- Stands between a wet tray lane and the mains electrics, and carries the power supply on its dry side.
- Datum: (y rearward, z up) from the bench, on the outer face of the frame's right wall. That wall ends at y 50; the guard continues it to the rear.
- Frame wall: M4 threads at (40, 35) and (40, 160).
- Supply: 82 x 99 x 30, 230 g, centred at (88, 120). It has four M3 threads, 62 x 74 apart. A screw may enter them by 2 at most, or it comes near live parts.
- Room: base at z 12, with a rear rim up to z 22 whose inner face is at y 130.7; rear wall at y 133.5; a fan from z 185 upward; on the frame wall, a relay that reaches back to y 29.5.
- Splashes of water, detergent and alcohol on one side.
- Yearly need: 400.

A flat plate does both jobs, so there are no bends: one laser-cut outline with six holes. Aluminium 5052 stands the splashes bare.

The thickness follows from the supply. An M3 x 4 screw through 2 mm of plate enters the thread by 2, exactly the limit. A thinner plate would let it in too far; a thicker one would waste thread that is already short.

The plate spans y 31 to 129 and z 13 to 172. It overlaps the frame wall by 19, enough for the two M4 screws, and starts 1.5 behind the relay. It stops 4.5 before the rear wall and 1.7 before the base's rim. Below, it ends 1 above the base, which leaves little for a splash to pass. Above, it stays 13 under the fan.

The supply hangs 48 behind its screws, but at 2.3 N that is only 110 N mm, taken as a pair of forces 125 apart: under 1 N each. Holes are 4.5 and 3.4 for easy fitting, and the corners are rounded to 4.

The model, in OpenSCAD:

```openscad
// Bay guard. Carries the power supply, and keeps splashes from it.
// Drawn flat: x is the datum's y, and y is its z. The face at z = 0 lies on the frame wall; the supply sits on the other.

$fn = 96;

BASE_T = 2;
FOOT_H = 10;
DECK = FOOT_H + BASE_T;
CLEAR_M3 = 3.4;
CLEAR_M4 = 4.5;
SUPPLY_AT = [88, 120];
SUPPLY_SCREWS = [for (i = [-1, 1], j = [-1, 1]) SUPPLY_AT + [i * 31, j * 37]];  // the 50 W caged supply's M3 threads, 62 x 74
GUARD_T = 2;  // the supply's screws may enter it by 2 at most, to stay clear of live parts
GUARD_Y = [31, 129];
GUARD_Z = [DECK + 1, 172];
GUARD_SCREWS = [[40, 35], [40, 160]];
GUARD_R = 4;

module holes(places, d) {
    for (p = places)
        translate(p) circle(d = d);
}

module guard() {
    linear_extrude(GUARD_T)
        difference() {
            translate([GUARD_Y[0], GUARD_Z[0]])
                offset(r = GUARD_R) offset(delta = -GUARD_R)
                    square([GUARD_Y[1] - GUARD_Y[0], GUARD_Z[1] - GUARD_Z[0]]);
            holes(GUARD_SCREWS, CLEAR_M4);
            holes(SUPPLY_SCREWS, CLEAR_M3);
        }
}

guard();
```
